Closes a pipette's handle, carries its thumb wheel and hangs it from the forefinger: 30 N up, 32 mm behind the axis. 20,000 a year. Datum: tip axis, and handle rim at the seam.

- Rim: 33.8 wide, 20.3 forward, 22.3 back, falling 0.6° from the seam; wall 2.2. Below it the handle narrows, by about 0.8 a side in the first 1.3.
- Case screws, 1.7 mm, front to rear: 10 either side, 5.5 down. The shells leave a 1.6 gap there, from 0.4 forward to 1.2 back.
- Wheel: bore 7, web 6.4 to 7.4 up; rim to radius 11.25, from 3.3 up; under the web, spring guides from radius 8.2 and a magnet post from 5.2, ±33° about front, all out to 9.8 and down to 1.7; lugs to radius 10.85, 1.7 to 3.3 up, ±20° about front and rear. Stop it at ±25°. Its retaining ring needs a 6 mm stud.
- Centring springs: coil radius 4.5, wires 0.5 (right) and 0.7 (left), legs at ±22°.
- Button: 4 mm stem, 6 mm flange; underside 11.1 up, to be caught after 0.65.
- Board: top 5 down; 1.7 mm screws at ±4, 3.5 forward and 5.5 back.
- Contacts: 1.4 mm necks, 6 back, 0.7 up, 13.4 to 16.8 out; at their inner ends, collars 2.1 across and 1 long.
- USB socket: in the handle's rear, on the axis, 7.3 down. The plug's grip, 10.6 wide and 8.5 high at most, goes in under the hook.

One PC-ABS moulding takes the hook, the wheel's bearing and the lid, so the finger's load crosses no joint before the case screws. The hook is 2.6 mm thick and about 22 wide where it leaves the flange. 30 N at 10 mm gives about 12 MPa there. The lid bends harder: just behind the tabs the lever is 28 mm, and the well leaves a section modulus of only about 22 mm³ for 840 N·mm, so nearly 40 MPa. PC-ABS yields at about 50, so it holds, with little to spare. The hook ends 43 mm behind the axis, curving down 2.5 mm round the finger. The USB plug sets that curve's radius of 60: the tallest grip reaches up to 3.05 down, so it passes 0.6 under the end. A radius of 36 would hold the finger better, but its end would hang to 4.3 down, where a long grip strikes it by 1.2 on its way in.

The underside follows the rim's slope, so it sits all round, with a lip inside the wall. Two tabs take the case screws.

A stepped column stands in a well of 10 mm radius: 7.8 mm inside the springs, a shoulder at 6.4 for the wheel, 6.8 through its bore, then the 6 mm stud. The stud ends at 10.45, where it catches the button. Two sectors beside the column hold the spring legs apart. Slots spanning ±45° stop the lugs at 25°. The contacts' grooves open downward, so the rim closes them.

CAD program (CadQuery, mm):

```python
"""Top body."""

import math
import cadquery as cq

DRAFT = 0.6
TOP = 100
LIP = 1.2
KEY_PLAY = 0.3
SWITCH_TRAVEL = 0.25
KEY_TRAVEL = KEY_PLAY + SWITCH_TRAVEL
SADDLE_Z, TAB_Z = 19.5, 94.5
CASE_SCREWS = [(s * x, z) for s in (-1, 1) for x, z in ((9, SADDLE_Z), (10, TAB_Z))]
PILOT_D = 1.4
CLEAR_D = 2
TAB_T = 1.6
TOP_BOARD_Z, TOP_BOARD_T = 94, 1
TOP_SCREWS = [(x, y) for y in (-3.5, 5.5) for x in (-4, 4)]
FLANGE, DOME = (16.9, 20.3, 22.3, 2.6), [(-0.3, 0), (1.1, 0.15), (2.1, 0.9), (2.8, 2.6), (3.1, 4.8)]
SPIGOT, SPIGOT_BORE = [(-1.3, 3.2), (0.2, 2.4)], 4.2  # heights and insets from the flange's edge
HOOK_FROM, HOOK_R, HOOK_T, HOOK_END = 26, 60, 2.6, 43  # the radius keeps the hook's end above the USB plug's grip
WELL_R = 10
FLOOR = 1.5
COLUMN_D = 7.8
HUB_D = 6.8
NECK_D = 6
STEM_D = 4
WEB_Z = 6.4
HUB_TOP = 7.6
BUTTON_TOP = 12.5
CEILING = BUTTON_TOP - 1.4
NECK_TOP = CEILING - KEY_TRAVEL - 0.1  # catches the button 0.1 past the end of the switch's travel
SWING = 25
LEG_ANGLE = 22
LUG_ANGLE = 20
SHOULDER_R = 6
LUG_R = 10.85
LIGHT, STRONG = (0.5, 3, 0.55), (0.7, 2, 0.75)  # wire, whole turns, pitch
CONTACT_X = 16.8
CONTACT_Y = 6
CONTACT_NECK = 1.4
CONTACT_GRIP = 3.4


def turned(*points):
    """A round body about Z from its outline as (radius, height)."""
    return cq.Workplane("XZ").polyline(points).close().revolve(360, (0, 0, 0), (0, 1, 0))


def polar(r, degrees):
    return r * math.cos(math.radians(degrees)), r * math.sin(math.radians(degrees))


def sector(r0, r1, middle, half):
    """A ring sector's outline on the well's floor."""
    inner, outer = (
        cq.Edge.makeCircle(r, cq.Vector(0, 0, FLOOR), cq.Vector(0, 0, 1), middle - half, middle + half) for r in (r0, r1)
    )
    wire = cq.Wire.assembleEdges([
        outer,
        cq.Edge.makeLine(outer.endPoint(), inner.endPoint()),
        inner,
        cq.Edge.makeLine(inner.startPoint(), outer.startPoint()),
    ])
    return cq.Workplane("XY", origin=(0, 0, FLOOR)).add(wire).toPending()


def both_sides(half):
    return [*half, *((-x, y) for x, y in reversed(half) if x)]


def outline(z, half, deep, n, side):
    """Half of the handle's section; it leans in from the seam, for draft."""
    lean, points = math.tan(math.radians(1.5)), []
    for k in range(17):
        c, s = polar(1, 180 * k / 16)
        r = (abs(c) ** n + abs(s) ** n) ** (-1 / n)
        depth = deep * r * s
        points.append(cq.Vector((half - lean * depth) * r * c, side * depth, z))
    step = (points[1] - points[0]).Length
    tangents = [cq.Vector(-lean, way * side, 0) * step for way in (1, -1)]
    return cq.Edge.makeSpline(points, tangents, parameters=[float(k) for k in range(17)], scale=False)


def ends(low, high):
    """The room between two levels, which close in away from the seam, for draft."""
    fall = 30 * math.tan(math.radians(DRAFT))
    return (
        cq.Workplane("YZ", origin=(-30, 0, 0))
        .polyline(both_sides([(0, low), (30, low + fall), (30, high - fall), (0, high)]))
        .close()
        .extrude(60)
    )


def hook_side(low, high):
    """The finger hook's side view between two heights over the top body's underside."""

    def arc(h, degrees):
        y, z = polar(HOOK_R + h, degrees)
        return HOOK_FROM + y, z - HOOK_R

    return (
        cq.Workplane("YZ", origin=(-20, 0, 0))
        .moveTo(WELL_R + 2, low)
        .lineTo(HOOK_FROM, low)
        .threePointArc(arc(low, 70), arc(low, 50))
        .lineTo(*arc(high, 50))
        .threePointArc(arc(high, 70), (HOOK_FROM, high))
        .lineTo(WELL_R + 2, high)
        .close()
    )


def flange(rows):
    """A body of the flange's outline through rows of (height, inset)."""
    half, front, rear, n = FLANGE
    return cq.Solid.makeLoft([
        cq.Wire.assembleEdges([outline(z, half - inset, front - inset, n, -1), outline(z, half - inset, rear - inset, n, 1)])
        for z, inset in rows
    ])


def on_hook_top(edge):
    p = edge.positionAt(0.5)
    return abs(math.hypot(max(p.y - HOOK_FROM, 0), p.z + HOOK_R) - HOOK_R - HOOK_T) < 0.01


hook = (
    cq.Workplane("XY", origin=(0, 0, -8))
    .spline(both_sides([(13, WELL_R + 2), (10.5, 24), (8.5, 35), (5.5, HOOK_END - 1.5), (0, HOOK_END)]))
    .close()
    .extrude(12)
    .intersect(hook_side(0, HOOK_T).extrude(40))
)
hook = hook.edges("%BSPLINE").filter(on_hook_top).fillet(1.4)

body = cq.Workplane(obj=flange(DOME)).cut(ends(-5, 0))  # it sits all round on the shells' drafted rims
body = body.union(cq.Workplane(obj=flange(SPIGOT)).cut(cq.Workplane(obj=flange([(z, SPIGOT_BORE) for z in (-2, 1)]))))
body = body.union(hook)
body = body.cut(cq.Workplane("XY", origin=(0, 0, FLOOR)).circle(WELL_R).extrude(5 - FLOOR))
body = body.union(turned(
    (0, FLOOR), (COLUMN_D / 2 + 0.06, FLOOR), (COLUMN_D / 2, WEB_Z), (HUB_D / 2, WEB_Z), (HUB_D / 2, HUB_TOP), (NECK_D / 2, HUB_TOP),
    (NECK_D / 2, NECK_TOP - 0.4), (NECK_D / 2 - 0.15, NECK_TOP), (0, NECK_TOP),
))  # column, with shoulders for wheel and shim

# spring shoulders
for middle, (wire, *_) in ((0, LIGHT), (180, STRONG)):
    half = LEG_ANGLE - math.degrees(math.asin(wire / 2 / SHOULDER_R))
    shoulder = sector(SHOULDER_R, SHOULDER_R + 1.6, middle, half).extrude(WEB_Z - FLOOR - 0.3, taper=DRAFT)
    body = body.union(shoulder.mirror("XY", (0, 0, FLOOR)))

# slots whose ends stop the wheel
for middle in (90, 270):
    body = body.cut(sector(WELL_R - 1, LUG_R + 0.2, middle, LUG_ANGLE + SWING).extrude(2))

# bosses for the top board
slope = math.tan(math.radians(DRAFT))
boss_end = TOP_BOARD_Z + TOP_BOARD_T - TOP
boss = turned((0, boss_end), (1.8 + boss_end * slope, boss_end), (1.8, 0), (0, 0))
pilot = turned((0, boss_end), (PILOT_D / 2, boss_end), (PILOT_D / 2 - 5.5 * slope, boss_end + 5.5), (0, boss_end + 5.5))
for x, y in TOP_SCREWS:
    body = body.union(boss.translate((x, y, 0))).cut(pilot.translate((x, y, 0)))

# tabs for the upper case screws
for x, z in CASE_SCREWS[1::2]:
    y = LIP - TAB_T / 2
    tab = (
        cq.Workplane(cq.Plane((x - math.copysign(0.2, x), y, 0), (1, 0, 0), (0, 0, -1)))
        .rect(4.4, TAB_T + 0.1)
        .extrude(TOP + 2.3 - z, taper=DRAFT)
    )
    clearance = cq.Workplane("XZ", origin=(x, y + TAB_T, z - TOP)).circle(CLEAR_D / 2).extrude(2 * TAB_T)
    body = body.union(tab).cut(clearance)

body = body.cut(turned(
    (0, -1), ((STEM_D + 3) / 2, -1), ((STEM_D + 3) / 2, 0), (STEM_D / 2 + 0.23, 0), (STEM_D / 2 + 0.13, NECK_TOP), (0, NECK_TOP),
))

# groove and pocket for a contact
inner = CONTACT_X - CONTACT_GRIP
for s in (-1, 1):
    groove = cq.Workplane("XY", origin=(s * (inner + 20) / 2, CONTACT_Y, -2)).box(
        20 - inner, CONTACT_NECK, CONTACT_NECK + 2, centered=(True, True, False)
    )
    pocket = cq.Workplane("XY", origin=(s * (inner - 1), CONTACT_Y, -2)).box(
        2, 2.4, CONTACT_NECK + 2.4, centered=(True, True, False)
    )
    body = body.cut(groove).cut(pocket)

result = body
```
